Low down in a dollhouse cabinet, below the cupboard, an open shelf holds ornaments of up to 1 N and ties the two side panels together at their legs. The sides are 75 mm apart and 3 mm thick, each with a through mortise 10.2 x 3.2 mm centred 25 mm forward of the back. Another shelf lies against the outer face of each side and covers that mortise, so nothing may project there. The back has a mortise of the same size on the centre line, 3 mm deep. The sides are about 37 mm deep at this level. Hinge pins are later driven upward into the cupboard floor above, on axes 35.4 mm either side of the centre and 36 mm forward, and the punch needs a free line. The front should curve. Quantity: 200 a year.

A shelf this small is stiff enough in 3 mm birch plywood, laser-cut and painted. What shapes it is the line of the hinge pins. A straight front at the full depth of the sides would block the punch. I make the front hollow instead: 35.5 mm deep at the sides and 27.5 mm in the middle. The pin axes then pass about 1.4 mm in front of the edge.

Three tenons, each 10 mm wide, hold it. The rear one has its tip chamfered by 0.8 mm to find its mortise. The side ones are 2.8 mm long in 3 mm panels, so they stop 0.2 mm short of the shelf outside and cannot hold it off.

CAD program (CadQuery, mm):

```python
"""Bottom shelf."""

import cadquery as cq

T = 3                                   # birch plywood of the panels, drum-sanded to within 0.05 of this before it is cut
INNER_X = 37.5                          # inside of the sides
SIDE_X = INNER_X + T / 2
TENON, PLAY = 10, 0.2
LEAD = 0.8                              # chamfered tips lead the tenons into the back
FRONT_TENON = -25
BOTTOM_SHELF = [(INNER_X, -35.5), (30, -32), (18, -28.5), (0, -27.5)]


def symmetric(pattern):
    """A pattern that ends on the centre line, continued by its mirror image."""
    return pattern + [(-x, y) for x, y in pattern[-2::-1]]


def tenon():
    """Along +y from its shoulder, with a chamfered tip."""
    return (
        cq.Workplane("XY")
        .box(TENON, T, T, centered=(True, False, False))
        .edges("|Z and >Y")
        .chamfer(LEAD)
    )


front = symmetric(BOTTOM_SHELF)

panel = (
    cq.Workplane("XY")
    .moveTo(INNER_X, 0)
    .lineTo(*front[0])
    .spline(front[1:], includeCurrent=True)
    .lineTo(-INNER_X, 0)
    .close()
    .extrude(T)
)

tenons = [(PLAY - SIDE_X, FRONT_TENON), (SIDE_X - PLAY, FRONT_TENON)]
side_tenons = cq.Workplane("XY").pushPoints(tenons).rect(T, TENON).extrude(T)

result = panel.union(tenon()).union(side_tenons)
```
